A strapped-on battery pack must not slide on the smooth metal roof of a small quadcopter, nor rub on the screws there. The pad lies between them. From the middle of the board stack, nose toward -y, the roof is flat and at least 22.2 mm wide from y = -11 to y = 38. Windows pierce it: between x = ±6.8 from y = -0.5 to 3.7 and again from y = 31 back, with a rib in the middle from y = 35.5; on each side from x = 2.2 to 7.5, between an edge that slants from (±2.2, 10) to (±7.5, 6) and y = 27.2, but only out to x = 6 beside the screws; and on each side from x = 1.2 to 7.9, in front of an edge that slants from (±1.2, -6.8) to (±7.9, -2.4). Two screw heads, 3.8 mm across and 1.3 mm high, stand on it at (±10, 17.5). The pack weighs up to 210 g and presses down with up to 8.3 N, centred at y = 35, besides the pull of its straps. The pad stays on the aircraft when packs are changed. It is used outdoors, and should weigh as little as it can. Yearly need: 6,000.

EPDM rubber grips both the roof and the pack's wrapping, and stands sun and weather. It comes as self-adhesive sheet, so the pad needs no fastener, and a steel-rule die cuts outline and window in one stroke.

The sheet is 2 mm thick, which keeps the pack 0.7 mm above the screw heads. Round notches of 6.6 mm leave 1.4 mm about each head, enough for hand placing.

The pad is 22 mm wide, just inside the roof's edges, and runs from y = -3 to 37.5, with a short tongue in front. A window down the middle saves weight. It narrows between the notches, so that 3.7 mm of rubber remains there. About 600 mm² of rubber is left, of which some 360 mm² lies on metal and the rest over the roof's windows. The pack's force acts close to the pad's rear end. If the last 4.9 mm bore all of it, on 44 mm² of metal, 8.3 N would make 0.19 MPa, which is still little for rubber.

CAD program (OpenSCAD, mm):

```openscad
// Battery pad.

$fn = 96;

MIDDLE_POST = [10, 17.5];
PAD_T = 2;
PAD_NOTCH_D = 6.6;
PAD_CORNER_R = 0.5;
PAD_OUTLINE = [[2.7, -6], [7, -3], [11, -3], [11, 37.5]];
PAD_WINDOW = [[6.6, 1.2], [6.6, 6.2], [3, 8.7], [3, 27.4], [6.6, 27.4], [6.6, 32.6]];

// The corners of a symmetric outline from those of its +x half.
function whole(half) = concat(
    half,
    [for (i = [len(half) - 1 : -1 : 0]) if (half[i][0] != 0) [-half[i][0], half[i][1]]]
);

// A face inside straight lines, with the given radius at each corner, inner or outer.
module rounded(corners, radius) {
    offset(r = -radius)
        offset(r = 2 * radius)
            offset(delta = -radius)
                polygon(corners);
}

module pad() {
    linear_extrude(height = PAD_T)
        difference() {
            rounded(whole(PAD_OUTLINE), PAD_CORNER_R);
            rounded(whole(PAD_WINDOW), PAD_CORNER_R);
            for (s = [1, -1])
                translate([s * MIDDLE_POST[0], MIDDLE_POST[1]])
                    circle(d = PAD_NOTCH_D);
        }
}

pad();
```
